- Clamps 1.2 mm strip while fixed punches beside it bend the edges. Springs press with 32 kN; the strip is oily.
- Datum: shoe's exit end, strip centreline. Slashes list values in turn; shapes repeat at ±y.
- Behind it: a soft steel carrier, x=12–570, y=±184. Strip face: 30 mm from the carrier.
- Guides the parting punch, single, 4 mm corners: (126/180,-24) (180/135,24) (126,15); and end punches, 1 mm corners: (44/53,39) (67/75,26) (75,33) (80,37/43) (75,47/56) (44,56).
- Keep clear of: wiper (115.5–128.5,57–97), flange punch (139–179,84–122), tab punch (248–301,76–120), step punch (380–442,75–139), offset punch (498.5–570,73.5–123), rails (306.5–372.5,55.5–97) (303–378,73.5–97) (444–498,73.5–96.5), M20 nut (26,0).
- Pilots, 7.97 mm, heads 10x6: (130.5/195/259.5/324/388.5/453/517.5,±40).
- Ejectors, 5.9 mm, heads 8x3 on 12 mm springs: 13 mm exit-side of each pilot at y=±45, 13 mm entry-side at ±36, and (21,±54).
- Wings may arrive curled, from x=570.
- One yearly.

Only the clamped middle of the strip needs a hard face. A D2 plate as large as the carrier would weigh 558 x 368 x 30 mm x 7.85 g/cm3 = 48 kg before holes. Cut back to the clamped area, the pad weighs about 17 kg.

Its stepped outline stays 0.5 mm from the rails and offset punches and at least 2 mm from the flange, tab and step punches. Outline and openings are wire-cut after hardening to 56 HRC, and the parting and end punches run with 0.02 mm a side.

Pilots and ejectors load from the back, where the carrier shuts them in. Pilot heads fill 6 mm recesses. Ejector bores are 15 mm deep, for 12 mm of spring and a 3 mm head, which leaves 15 mm to guide the pin.

From x=500 to the entry end both rims slope back 3 mm over 10 mm, so that a curled wing slides in. M8 threads in the back, four M6 edge screws and two 8 mm dowels fix the pad.

The model, in build123d:

```python
"""Forming pad."""

from typing import NamedTuple
from build123d import *

FRONT, REAR = -1, 1
UP = (Align.CENTER, Align.CENTER, Align.MIN)


def on(side, points):
    """Places or corners of the rear side, put on the given side."""
    return [(x, side * y, *radius) for x, y, *radius in points]


def both(*points):
    return on(FRONT, points) + on(REAR, points)


def symmetric(half):
    return half + on(FRONT, half)[::-1]


def rectangle(x0, x1, y0, y1):
    return [(x0, y0), (x1, y0), (x1, y1), (x0, y1)]


def rounded(corners, radius):
    """Corners as (x, y, radius); those that name a radius keep it."""
    return [(*corner, radius)[:3] for corner in corners]


STRIP_W = 232
PITCH = 64.5
SHOE_T = 45
PLATE_W, PLATE_R, EDGE = 368, 2, 1
FORM_X, CUT_X = (12, 570), (573, 894)
RISER_T = 31
BACKING_T = 12
PAD_T = 30
FORM_BACKING_Z = SHOE_T
FORM_PLATE_Z = FORM_BACKING_Z + BACKING_T
CUT_BACKING_Z = SHOE_T + RISER_T
CUT_PLATE_Z = CUT_BACKING_Z + BACKING_T
DOWEL_SLIP = 0.015
GUIDE_GAP = 0.02
EXIT_NOTCH_X, EXIT_NOTCH_D, EXIT_NOTCH_R = 36, 68, 8
PIERCE_X, PILOT_Y, PILOT_ROWS = 840, 40, 11
PILOT_X = [PIERCE_X - PITCH * (row + 1) for row in range(PILOT_ROWS)]
PAD_PILOTS = both(*[(x, PILOT_Y) for x in PILOT_X if x < CUT_X[0]])
PILOT_D = 8
PILOT_HEAD_D = 10
PILOT_HEAD_T = 6
SHEDDER = (21, 54)  # over the finished bracket
PAD_EJECTORS = both(*[(x + u, y + v) for x, y in PAD_PILOTS if y > 0 for u, v in ((-13, 5), (13, -4))], SHEDDER)
EJECTOR_D = 6
EJECTOR_HEAD_T = 3
EJECTOR_BORE = 8.5
EJECTOR_SPRING = {"wire": 0.8, "outer": 7.5, "active_coils": 5, "free_length": 16, "fitted_length": 12}
EJECTOR_ROOM = EJECTOR_SPRING["fitted_length"] + EJECTOR_HEAD_T
PAD_BOLTS, EXIT_BOLTS = both((222, 44), (542, 50)), both((53, 77))
INSERT_SEAT = 10
EYE_DEPTH = 22
PAD_EYES = EXIT_BOLTS


class Trim(NamedTuple):
    """A cutting punch: it stands on the backing plate and is screwed from behind."""
    corners: list
    screws: list
    m: int = 8
    base: float = CUT_PLATE_Z
    heel: tuple = ()  # a band beside the strip, from y to y, that enters the die first and takes the side thrust
    vented: bool = False  # the first screw's hole runs on to the face, and breaks the oil film under the slug


TRIM_R = 1
HEEL_Y = STRIP_W / 2 + 2
NOTCH_X, NOTCH_Y, NOTCH_L = 843, (-124, -105), PITCH + 0.1  # the side notch lets the strip feed one pitch; the pilots draw back the rest
SLOT_CORNERS = [(752, 53), (783, 53), (783, 65), (760, 65), (760, 75), (765, 80), (760, 85), (752, 77)]
END_CORNERS = [(44, 39), (53, 39), (67, 26), (75, 26), (75, 33), (80, 37), (80, 43), (75, 47), (75, 56), (44, 56)]
SLOT_SCREW, END_SCREW = [(768, 59)], [(66, 46)]
TRIMS = {
    "Centre punch": Trim(symmetric([(733, 2), (724, 3), (720, 10), (720, 28), (712, 28), (699, 40), (690, 40), (690, 34),
                                    (682, 34), (682, 27), (688, 22), (688, 3), (679, 2)]), both((704, 14))),
    "Pitch punch": Trim(rectangle(NOTCH_X - NOTCH_L, NOTCH_X, *NOTCH_Y), [(794, -114), (827, -114)], heel=(NOTCH_Y[0], -HEEL_Y)),
    "Front wing punch": Trim([(622, -118), (676, -118), (676, -106), (669, -104), (667, -93), (658, -89), (658, -77),
                              (630, -77), (630, -83), (637, -85), (637, -93), (622, -106)], [(648, -90), (648, -109)], vented=True),
    "Rear wing punch": Trim([(620, 124), (620, 107), (637, 93), (637, 85), (630, 83), (630, 77), (658, 77), (658, 89),
                             (667, 93), (669, 104), (689, 106), (689, 124)], [(650, 101), (672, 115)], heel=(HEEL_Y, 124), vented=True),
    "Front slot punch": Trim(on(FRONT, SLOT_CORNERS), on(FRONT, SLOT_SCREW), 6),
    "Rear slot punch": Trim(SLOT_CORNERS, SLOT_SCREW, 6),
    "Parting punch": Trim(rounded([(126, -24), (180, -24), (180, 24), (135, 24), (126, 15)], 4), [(136, -4), (170, 4)],
                          base=FORM_PLATE_Z, vented=True),
    "Front end punch": Trim(on(FRONT, END_CORNERS), on(FRONT, END_SCREW), base=FORM_PLATE_Z),
    "Rear end punch": Trim(END_CORNERS, END_SCREW, base=FORM_PLATE_Z),
}
FORM_TRIMS = [trim for trim in TRIMS.values() if trim.base == FORM_PLATE_Z]
PAD_R = 2
PAD_HALF = [(FORM_X[1], 73), (444, 73), (444, 68), (427, 68), (427, 73), (373, 73), (373, 55, 5), (306, 55, 5), (306, 73),
            (241, 73), (241, 84), (181, 84), (181, 76), (140, 76), (140, 56), (115, 56), (115, 97), (FORM_X[0], 97)]
RAMP_X, RAMP_W, RAMP_DEPTH = 500, 10, 3  # lead-in bevels for wings that trimming has curled; nothing is formed on them
PAD_SCREWS = both((25, 77), (117, 28), (288, 24), (382, 60), (455, 60), (555, 24))
PAD_DOWELS = [(162, -56), (559, 47)]
PAD_EDGE_SCREWS = both((203, 67), (232, 67))
PAD_RELIEFS = both((494, 56)) + on(FRONT, PAD_DOWELS) + [(291, -59), (274, 63)]
PAD_VENTS = both((189, 77))
RIB_RELIEF = rounded(rectangle(215, 232, -2.5, 2.5), 2)
THREAD_PITCH = {4: 0.7, 6: 1, 8: 1.25, 10: 1.5, 12: 1.75, 16: 2}
TAP_DRILL = {4: 3.3, 6: 5, 8: 6.8, 10: 8.5, 12: 10.2, 16: 14}
CLEARANCE = {4: 4.5, 6: 6.6, 8: 9, 10: 11, 16: 17.5}
COUNTERBORE = {4: 8, 6: 11, 8: 14, 10: 18}


class Holes(NamedTuple):
    """One row of a hole chart."""
    kind: str  # jig (drilled first of all), drill, flat (flat-bottomed), tap, ream, and last wire, sink (both spark-eroded) or grind
    d: float
    at: list
    depth: float = 0  # 0: through
    back: bool = False  # measured from the back


def tapped(m, at, depth, back=False, vented=False):
    return [Holes("drill", TAP_DRILL[m], at, 0 if vented else depth + 3 * THREAD_PITCH[m], back), Holes("tap", m, at, depth, back)]


def screw_seats(m, at, depth, back=False):
    return [Holes("drill", CLEARANCE[m], at, 0, back), Holes("flat", COUNTERBORE[m], at, depth, back)]


PAD_HOLES = [
    Holes("wire", PILOT_D, PAD_PILOTS), Holes("flat", PILOT_HEAD_D + 0.5, PAD_PILOTS, PILOT_HEAD_T, True),
    Holes("ream", EJECTOR_D, PAD_EJECTORS), Holes("flat", EJECTOR_BORE, PAD_EJECTORS, EJECTOR_ROOM, True),
    Holes("grind", 8 + DOWEL_SLIP, PAD_DOWELS), Holes("drill", 9, PAD_BOLTS),
    Holes("drill", 8, PAD_RELIEFS), Holes("drill", 6.6, PAD_VENTS), *tapped(10, PAD_EYES, EYE_DEPTH, vented=True),
    *screw_seats(6, PAD_EDGE_SCREWS, INSERT_SEAT), *tapped(8, PAD_SCREWS, 16, back=True, vented=True)]


def outline(corners, gap=0):
    """A polygon with a radius at each corner, grown by a gap."""
    with BuildSketch() as sketch:
        turning = sum(a[0] * b[1] - a[1] * b[0] for a, b in zip(corners, corners[1:] + corners[:1]))
        Polygon(*[corner[:2] for corner in (corners if turning > 0 else corners[::-1])], align=None)
        for x, y, radius in corners:
            fillet(sketch.vertices().sort_by_distance((x, y, 0))[0], radius)
        if gap:
            offset(amount=gap)
    return sketch.sketch


def plate(shape, thickness, chart, openings=(), edge=EDGE):
    """A plate with chamfered rims, the holes of its chart, and shaped openings (corners, gap)."""
    with BuildPart() as piece:
        extrude(shape, thickness, dir=(0, 0, 1))
        if edge:
            chamfer(piece.edges().filter_by(Plane.XY), edge)
        for row in chart:
            depth = row.depth or thickness
            with Locations(*[(x, y, 0 if row.back else thickness - depth) for x, y in row.at]):
                Cylinder(row.d / 2, depth, align=UP, mode=Mode.SUBTRACT)
        for corners, gap in openings:
            extrude(outline(corners, gap), thickness, dir=(0, 0, 1), mode=Mode.SUBTRACT)
    return piece.part


def trim_openings(trims, gap):
    return [(rounded(trim.corners, TRIM_R), gap) for trim in trims]


PAD_OPENINGS = trim_openings(FORM_TRIMS, GUIDE_GAP) + [(RIB_RELIEF, 0)]
FORM_CORNERS = rounded(rectangle(*FORM_X, -PLATE_W / 2, PLATE_W / 2), PLATE_R)
PAD_CORNERS = rounded(symmetric(PAD_HALF), PAD_R)


def forming_shape(corners=FORM_CORNERS):
    with BuildSketch() as shape:
        add(outline(corners))
        SlotCenterToCenter(2 * EXIT_NOTCH_X, EXIT_NOTCH_D, mode=Mode.SUBTRACT)
        fillet(shape.vertices().group_by(Axis.X)[0].sort_by_distance((0, 0, 0))[:2], EXIT_NOTCH_R)
    return shape.sketch


rim = PAD_HALF[0][1]
with BuildPart() as pad:
    add(plate(forming_shape(PAD_CORNERS), PAD_T, PAD_HOLES, PAD_OPENINGS, edge=0))
    with BuildSketch(Plane.YZ.offset(RAMP_X)):
        Polygon((rim - RAMP_W, PAD_T), (rim, PAD_T - RAMP_DEPTH), (rim, PAD_T), align=None)
        mirror(about=Plane.YZ)
    extrude(amount=FORM_X[1] - RAMP_X, dir=(1, 0, 0), mode=Mode.SUBTRACT)

result = pad.part
```
